When a robot's shoulder overruns at full speed, something cheap has to absorb about 121 J before castings meet. That is this part. One sits on each side of a fixed steel tongue, so 800 a year.

The tongue stands in an arc groove in the turning arm, 64 mm from the axis. The groove is 24 wide with R12 round ends, and its end comes to meet the part. The tongue's flat face is 20 wide. Above, a steel key covers the first 16 mm from that face. The key's underside is 2 mm above the groove's mouth, and the groove is 19 deep.

You have 5° of travel, which is 5.6 mm at that radius. The drive alone can push with 433 N m, or 6.8 kN, and must leave no mark. It works dry and is replaced after each crash, when it comes out with the tongue.

Rubber would store the energy and throw the arm back. A soft metal block that crushes absorbs it, so I use 1050-H14 aluminium, laser cut from 15 mm plate.

The block is 16 long, as far as the key covers it, and 12 wide. The top 2 mm stand above the groove, so 12 × 13 mm bears on its end. It yields at about 156 mm² × 100 N/mm² = 16 kN, well over the drive's 6.8.

Crushed by 5.6 mm at about 120 N/mm², it takes 12 × 13 × 16 × 120 × ln(16/10.4) = 129 J. That is only 7% over the need, so a crash test must confirm it.

As it shortens, it spreads to some 18 mm, which the 24 mm groove allows. The nose has the groove's own R12, so the load starts across the full width. The back is flat and can be glued to the tongue, with its middle 1.3 mm nearer the axis than the tongue's. That puts the nose's centre on the groove's 64 mm arc; glued on the tongue's middle, the block would be met at one edge first.

The part in FreeCAD (millimetres):

```python
"""Axis 2 stop buffer."""

import FreeCAD as App
import Part
from FreeCAD import Vector

STOPS = {2: (20, (16, 12, 15)), 3: (15, (12, 7, 10))}  # wide, buffer: long, wide, thick
STOP_PLAY = 2


def make_stop_buffer(n):
    """Stands on y = 0, the side of the dog's tongue."""
    stop_wide, (long, wide, thick) = STOPS[n]
    nose = stop_wide / 2 + STOP_PLAY
    buffer = Part.makeBox(wide, long, thick, Vector(-wide / 2, 0, 0))
    return buffer.common(Part.makeCylinder(nose, thick, Vector(0, long - nose, 0)))


result = make_stop_buffer(2)
Part.show(result)
```
